A toy's hand-wound shaft is a flat bar 5 mm thick, with a loose strip, 9 mm wide and 3 mm thick, lying along each face. We need a crosspiece that passes through the bar and keeps both strips against it while a child twists the shaft with up to 320 N mm. Measured from the bar's middle plane, the strips lie from 2.5 to 5.5 mm out on each side, centred on the shaft's axis. The bar has a slot for the crosspiece, 16.2 mm long across its width and 3.2 mm high. Directly under the slot is a flat collar that reaches 10 mm from the middle plane on both sides, and the crosspiece rests on it. It is fitted by hand before the strips, without tools, and must not work loose once they are in. Indoor use; 20,000 a year.

The slot is 3.2 mm high, so a flat piece of 3 mm MDF fits it, laser-cut with no tool to pay for. The part that enters is 16 mm wide, which leaves 0.2 mm in the slot. At the bar's face it steps out to 18.5 mm, and these shoulders stop it at the right depth.

Two windows, centred 4 mm either side of the middle, take the strips. With a strip through each window the piece can't slide either way, so the strips lock the part that holds them. The windows are 9.2 mm wide. They are 3.6 mm across, more than a strip alone needs, because a thicker or thinner bar moves the strips in or out. At least 3.4 mm of board stays beside each window. The piece is about 23 mm long, so both ends reach past the collar's edge and rest on it. The ends are rounded for small fingers.

CAD program (FreeCAD, mm):

```python
"""Cross key."""

import math

import FreeCAD as App
import Part
from FreeCAD import Vector

THIN = 3
THICK = 5
FIT = 0.2  # a slot over each sheet in it, and what a sheet may be over or under its thickness
SLOT = THIN + FIT
CROSS_KEY_W, CROSS_KEY_HEAD, CROSS_KEY_L = 16, 18.5, 23
CHEEK_W = 9


def outline(corners):
    """A flat shape through corners (x, y), or (x, y, radius) where they are rounded."""
    points = [Vector(corner[0], corner[1], 0) for corner in corners]
    runs = []  # the points at each corner: itself, or the start, middle and end of its arc
    for i, corner in enumerate(corners):
        point = points[i]
        if len(corner) == 2:
            runs.append([point])
            continue
        radius = corner[2]
        back = (points[i - 1] - point).normalize()
        ahead = (points[(i + 1) % len(points)] - point).normalize()
        half_angle = back.getAngle(ahead) / 2
        inward = (back + ahead).normalize()
        reach = radius / math.tan(half_angle)
        runs.append([point + back * reach,
                     point + inward * (radius / math.sin(half_angle) - radius),
                     point + ahead * reach])

    edges = []
    for i, run in enumerate(runs):
        edges.append(Part.LineSegment(runs[i - 1][-1], run[0]).toShape())
        if len(run) == 3:
            edges.append(Part.Arc(*run).toShape())
    return Part.Face(Part.Wire(edges))


def mirrored(half):
    """The outline whose right half is given."""
    return outline(half + [(-x, *rest) for x, *rest in reversed(half) if x])


key = mirrored([(CROSS_KEY_W / 2, -CROSS_KEY_L / 2, 5), (CROSS_KEY_W / 2, THICK / 2), (CROSS_KEY_HEAD / 2, THICK / 2),
                (CROSS_KEY_HEAD / 2, CROSS_KEY_L / 2 - 2, 3), (0, CROSS_KEY_L / 2 + 0.5, 15)]).extrude(Vector(0, 0, THIN))

slot_l, slot_w = CHEEK_W + FIT, SLOT + 2 * FIT
for y in (-(THICK + THIN) / 2, (THICK + THIN) / 2):
    key = key.cut(Part.makeBox(slot_l, slot_w, THIN, Vector(-slot_l / 2, y - slot_w / 2, 0)))

result = key
Part.show(result)
```
